When a swimming robot surfaces in a half-full pipe, water drips from the roof onto its cameras. This shade keeps the drips off the lens. Measure from the sight line and from the front face of the camera's stand. The stand is 56 mm wide, 18 mm deep and rises 16 mm above the sight line. It offers one M3 thread in each side, 7.5 mm up and 7 mm behind the face. Ahead of the face the camera is up to 16 mm high, and its lens mount ends 30 mm out, where its boss is 13 mm high. Lamps shine 17.8 mm either side of the lens. Knocks are common, the water is foul, and 200 are needed a year.

A roof, two cheeks and a front lip fold from one blank of 1 mm 316 sheet, cut by laser. At 200 a year that needs no tool, and the steel can be bent back after a knock.

The cheeks stand 56 mm apart inside, so they fit over the stand, and one M3 screw clamps each. The roof's top is 20.5 mm above the sight line, which leaves 3.5 mm of air over the stand. It reaches from 14 mm behind the face to 31 mm ahead.

There the lip turns down 5 mm, so drips fall just in front of the lens mount. Its edge stays 15.5 mm above the sight line, clear of the 13 mm boss and out of the view. The cheeks slope away toward the front and leave the lamps open sideways.

The model, in FreeCAD:

```python
"""Visor. Keeps drips off the lens; a screw each side clamps its cheeks to the stand."""

import FreeCAD as App
import Part
from FreeCAD import Vector

CAMERA_W = 56
VISOR_T, VISOR_R, VISOR_TOP, VISOR_FRONT, VISOR_BACK, VISOR_LIP, VISOR_SCREW_Y, VISOR_SCREW_Z = 1, 1, 20.5, 31, -14, 5, 7.5, -7
CLEARANCE = {2: 2.4, 2.5: 2.9, 3: 3.4, 4: 4.5, 5: 5.5}


def bent_strip(t, r, *points):
    """The section of sheet of thickness t whose middle follows the points, with bends of inside radius r.

    The bends are square and all turn the same way."""
    along = [(b - a).normalize() for a, b in zip(points, points[1:])]
    sides, starts, ends = [], [], []
    for radius in (r, r + t):  # inside, then outside
        inward = r + t / 2 - radius
        at = points[0] + along[1] * inward
        starts.append(at)
        side = []
        for corner, a, b in zip(points[1:-1], along, along[1:]):
            centre = corner + (b - a) * (r + t / 2)
            first, last = centre - b * radius, centre + a * radius
            side.append(Part.LineSegment(at, first).toShape())
            side.append(Part.Arc(first, centre + (a - b).normalize() * radius, last).toShape())
            at = last
        ends.append(points[-1] - along[-2] * inward)
        side.append(Part.LineSegment(at, ends[-1]).toShape())
        sides.append(side)
    inside, outside = sides
    return Part.Face(Part.Wire(inside + [Part.LineSegment(ends[0], ends[1]).toShape()]
                               + outside[::-1] + [Part.LineSegment(starts[1], starts[0]).toShape()]))


def extrude_both(face, amount):
    """The face extruded by the vector amount each way."""
    return face.translated(amount * -1).extrude(amount * 2)


VISOR_X, VISOR_HEEL = CAMERA_W / 2 + VISOR_T, VISOR_SCREW_Y - 5
VISOR_CHEEK = [(VISOR_TOP, VISOR_BACK), (VISOR_TOP, VISOR_FRONT - 3), (VISOR_TOP - 5, VISOR_FRONT - 3),  # height, and place along the sight
               (VISOR_HEEL, VISOR_SCREW_Z + 7), (VISOR_HEEL, VISOR_BACK)]
VISOR_LIP_W = CAMERA_W - 2 * VISOR_R

x, y = VISOR_X - VISOR_T / 2, VISOR_TOP - VISOR_T / 2
visor = extrude_both(bent_strip(VISOR_T, VISOR_R, Vector(-x, 0, 0), Vector(-x, y, 0), Vector(x, y, 0), Vector(x, 0, 0)),
                     Vector(0, 0, 2 * VISOR_FRONT))

cheek = Part.Face(Part.makePolygon([Vector(0, *p) for p in VISOR_CHEEK + VISOR_CHEEK[:1]]))
visor = visor.common(extrude_both(cheek, Vector(VISOR_X, 0, 0)))
visor = visor.cut(Part.makeCylinder(CLEARANCE[3] / 2, 2 * VISOR_X, Vector(-VISOR_X, VISOR_SCREW_Y, VISOR_SCREW_Z), Vector(1, 0, 0)))

z = VISOR_FRONT - VISOR_T / 2
lip = extrude_both(bent_strip(VISOR_T, VISOR_R, Vector(0, y, 0), Vector(0, y, z), Vector(0, VISOR_TOP - VISOR_LIP, z)),
                   Vector(VISOR_LIP_W / 2, 0, 0))

result = visor.fuse(lip).removeSplitter()
Part.show(result)
```
